Wafer cassettes are set down by a robot arm on flat aluminium plates, 4 or 6 mm thick. Six of these pieces form a nest: two along each long side and one at each end. They must catch the cassette, centre it and carry it.

A cassette is 234 x 203 mm and weighs up to 7 kg. The nest between upright faces is 235 x 204. The arm may be several millimetres off. The cassette's underside should stand 10 mm above the plate, and nothing may stick up into it. The two pieces on a long side are centred 140 mm apart.

The plates have M4 threads, in pairs 40 mm apart, 9 mm inside the nest's upright face. Particles are unwelcome. We need 1,800 a year, and no mould will be bought.

The cassette slides on this piece at every landing, so I choose acetal: it slides easily and wears little. Without a mould, flat bar is the start. It is sawn to 65 mm, and ledge and slope are milled.

The section is 30 wide and 25 high. A ledge at 10 mm carries the cassette over a depth of 18. Behind it stands an upright face 9 mm high, topped by a 45° slope of 6 x 6 mm. With half a millimetre of play on each side, the slope catches a cassette that arrives about 6 mm off.

Two countersunk M4 screws sit in the middle of the ledge's depth, so their heads end flush and leave 4.5 mm of plastic on either side. Load is no concern: shared by six pieces, 70 N is about 12 N each.

The model, in build123d:

```python
"""Locator. The cassette slides down the slope and stands on the ledge.

z = 0 lies on the plate and +y points into the nest; the upright face is at y = -3.
"""

import math
from types import SimpleNamespace as Sizes
from build123d import *

LOCATOR = Sizes(long=65, wide=30, high=25, ledge=10, wall=-3, slope=6, holes=40, pitch=140)
CLEAR = {2.5: 2.9, 3: 3.4, 4: 4.5, 5: 5.5, 6: 6.6, 8: 9}
CUT = Mode.SUBTRACT


def grid(dx, dy, z=0, at=(0, 0)):
    """Places at the corners of a rectangle, or at the ends of a line."""
    return [Pos(at[0] + x, at[1] + y, z) for x in sorted({-dx / 2, dx / 2}) for y in sorted({-dy / 2, dy / 2})]


def within(frames, spots):
    """Each of the spots in each of the frames."""
    many = lambda some: some if isinstance(some, list) else [some]
    return [frame * spot for frame in many(frames) for spot in many(spots)]


def half_section(*points):
    """A turned outline through (r, z); a third number chamfers that corner."""
    corners = []
    for before, here, after in zip(points[-1:] + points[:-1], points, points[1:] + points[:1]):
        p = Vector(here[0], 0, here[1])
        corners += [p + (Vector(q[0], 0, q[1]) - p).normalized() * here[2] for q in (before, after)] if len(here) > 2 else [p]
    return Face(Wire.make_polygon(corners))


def outline(*points, plane=Plane.XY):
    """A flat outline through (x, y); a third number rounds that corner."""
    face = Face(Wire.make_polygon([p[:2] for p in points]))
    for x, y, r in (p for p in points if len(p) > 2):
        face = face.fillet_2d(r, [min(face.vertices(), key=lambda v: math.hypot(v.X - x, v.Y - y))])
    return plane * (face if face.normal_at().Z > 0 else -face)


def countersink(spots, d, depth):
    """Holes for countersunk screws whose heads end at the spots."""
    head, r = 1.12 * d, CLEAR[d] / 2
    with Locations(*spots):
        add(Solid.revolve(half_section((0, 0.6), (head + 0.6, 0.6), (r, r - head), (r, -depth), (0, -depth)), 360, Axis.Z), mode=CUT)


LOCATOR_SCREWS = grid(LOCATOR.holes, 0, at=(0, 6))

y, high, ledge, wall, slope = LOCATOR.wide / 2, LOCATOR.high, LOCATOR.ledge, LOCATOR.wall, LOCATOR.slope
with BuildPart() as locator:
    extrude(outline((-y, 0), (y, 0), (y, ledge), (wall, ledge), (wall, high - slope), (wall - slope, high), (-y, high), plane=Plane.YZ), LOCATOR.long / 2, both=True)
    countersink(within(Pos(0, 0, ledge), LOCATOR_SCREWS), 4, ledge)

result = locator.part
```
